Two 12 V batteries stand end to end in a mower's electrics box and are joined in series by this piece. One per machine, 300 a year.

The two poles to be joined are 28 mm apart, centre to centre. Their flat tops are level, 12 mm in diameter, with an M5 thread in each. The M5 button-head screws supplied are 10 mm long, and the threads are 10 mm deep.

The joint carries 125 A for long spells and 170 A at peak. The starter's 9 mm cable also leaves from the middle of the piece's top, with 150 A for a few seconds. The box is closed but not dry, and the machine shakes. Fitters handle the piece by hand beside live poles.

Current decides the section. A flat copper bar 14 × 2 mm has 28 mm², so 125 A is 4.5 A/mm². Between the poles its resistance is about 0.0175 × 28 / 28 = 0.018 mΩ; the starter cable's hole brings it to about 0.02 mΩ, which makes only 0.3 W of heat. Beside each pole hole 17 mm² remain, which is still enough for 170 A over so short a neck.

The 14 mm width covers the 12 mm pole tops fully, so the whole contact face is used. At 2 mm thick it leaves 8 mm of each screw in the pole.

The pole holes are 5.5 mm on 28 mm centres, which lets the batteries stand a little off their places. The ends are full rounds, 42 mm overall. The middle stays flat for the starter cable, 18 mm between the screw heads. With the pole holes alone nothing could hold that cable there, so a third hole, 6.6 mm, lies midway between them for an M6 bolt through the cable's lug. The bolt goes in from below, where its 4 mm head fits in the 6 mm between bar and battery cases, and its locknut is tightened before the bar goes onto the poles. Beside this hole 14.8 mm² remain, 11.5 A/mm² at 170 A, which so short a neck also bears. The bar is laser cut, then tumbled to take off the burr that would cut fingers or hold the contact faces apart.

The model, in OpenSCAD:

```openscad
// Battery link.

$fn = 96;

// clearance holes
CLEAR_5 = 5.5;
CLEAR_6 = 6.6;
BATTERY = [181, 77, 167];

POLE = [BATTERY[0] / 2 - 14, BATTERY[1] / 2 - 11];
LINK_HALF = BATTERY[0] / 2 - POLE[0];
LINK_BAR = [14, 2];

eps = 0.1;

// Through holes in the bar.
module holes(d, points) {
    for (point = points)
        translate([point[0], point[1], -eps])
            cylinder(d = d, h = LINK_BAR[1] + 2 * eps);
}

difference() {
    linear_extrude(LINK_BAR[1])
        hull()
            for (s = [1, -1])
                translate([s * LINK_HALF, 0])
                    circle(d = LINK_BAR[0]);
    holes(CLEAR_5, [for (s = [1, -1]) [s * LINK_HALF, 0]]);
    holes(CLEAR_6, [[0, 0]]);  // for the bolt through the starter cable's lug
}
```
